Inside a small electric aircraft, a 285 g battery pack, 44 mm wide, 44 mm high and 75 mm long, needs a floor on which it can be moved fore and aft to set the balance. The floor is held by four M2 screws into the hull: two in front, 51 mm apart, and two the same distance apart 77 mm behind them. Taking the front pair as datum, the pack's middle lies 53 mm behind it, the next tray begins at 85 mm, and the hull leaves 59 mm of width. A strap 16 mm wide and 1 mm thick goes round pack and floor. A hook-and-loop pad, 25 mm wide and 50 mm long, lies between them under the pack's middle. In a hard pull-up the pack weighs about 12 N; a separate wall stops it in a crash. In the place given, the pack stands against a stop behind it, and has 12.6 mm free ahead of it. Cooling air passes from below. 100 a year, from −15 to +40 °C.

A flat plate does all of this, so it is laser-cut from 2 mm plywood, which is light and needs no tool. Taking the pack's 12 N as a point load midway over the 77 mm between screws gives 231 N·mm. On a section 58 mm wide and 2 mm thick that is about 6 MPa, which is low for birch.

The plate measures 58 × 90 mm, just inside the hull's width, and ends 2 mm before the next tray. Two slots, 2.4 × 16.6 mm, stand close against the pack's sides, so the strap holds it sideways. Once the strap is loosened, the pack is lifted off its hook-and-loop pad and set down further forward, by up to 12.6 mm; the stop behind it allows no move aft of the place given. Two more slots, 32 × 8 mm, near the front and rear edges, are there to let air through. The front one is open, but the pad under the pack's middle covers about 70% of the rear one. Both halves of the pad must be stuck on 8 mm further forward, which clears it. The screw holes are 2.4 mm, which leaves play for scatter in the hull's threads.

The part in FreeCAD (millimetres):

```python
"""Battery tray. y runs aft, with the front pair of screws at y = 134; z = 0 is the underside."""

import FreeCAD as App
import Part
from FreeCAD import Vector

CLEAR = {1.6: 1.8, 2: 2.4, 2.5: 2.9, 3: 3.4}
TRAY_T = 2
TRAY_W = 58
TRAY_SCREW_X = 25.5
BATTERY_TRAY_Y, BATTERY_TRAY_SCREWS = (127, 217), (134, 211)
BATTERY = (44, 75, 44)
BATTERY_Y = 187
STRAP_T = 1
STRAP_SLOT = (2.4, 16.6)
SIDES = (1, -1)
TRAY_SCREWS = [(side * TRAY_SCREW_X, y) for y in BATTERY_TRAY_SCREWS for side in SIDES]


def tray_blank(ends):
    blank = Part.makeBox(TRAY_W, ends[1] - ends[0], TRAY_T, Vector(-TRAY_W / 2, ends[0], 0))
    corners = [e for e in blank.Edges if abs(e.CenterOfMass.z - TRAY_T / 2) < 1e-6]
    return blank.makeFillet(3, corners)


def slot(length, width):
    """Slot cutter along x, centred on the origin, as thick as the tray."""
    r = width / 2
    x = length / 2 - r
    outline = [
        Part.LineSegment(Vector(-x, -r, 0), Vector(x, -r, 0)),
        Part.Arc(Vector(x, -r, 0), Vector(x + r, 0, 0), Vector(x, r, 0)),
        Part.LineSegment(Vector(x, r, 0), Vector(-x, r, 0)),
        Part.Arc(Vector(-x, r, 0), Vector(-x - r, 0, 0), Vector(-x, -r, 0)),
    ]
    wire = Part.Wire([g.toShape() for g in outline])
    return Part.Face(wire).extrude(Vector(0, 0, TRAY_T))


cuts = [Part.makeCylinder(CLEAR[2] / 2, TRAY_T, Vector(x, y, 0)) for x, y in TRAY_SCREWS]

strap_slot = slot(*STRAP_SLOT[::-1]).rotated(Vector(0, 0, 0), Vector(0, 0, 1), 90)
for side in SIDES:
    cuts.append(strap_slot.translated(Vector(side * (BATTERY[0] + STRAP_T) / 2, BATTERY_Y, 0)))

for y in (BATTERY_TRAY_Y[0] + 10, BATTERY_TRAY_Y[1] - 8):
    cuts.append(slot(32, 8).translated(Vector(0, y, 0)))

result = tray_blank(BATTERY_TRAY_Y).cut(cuts)
Part.show(result)
```
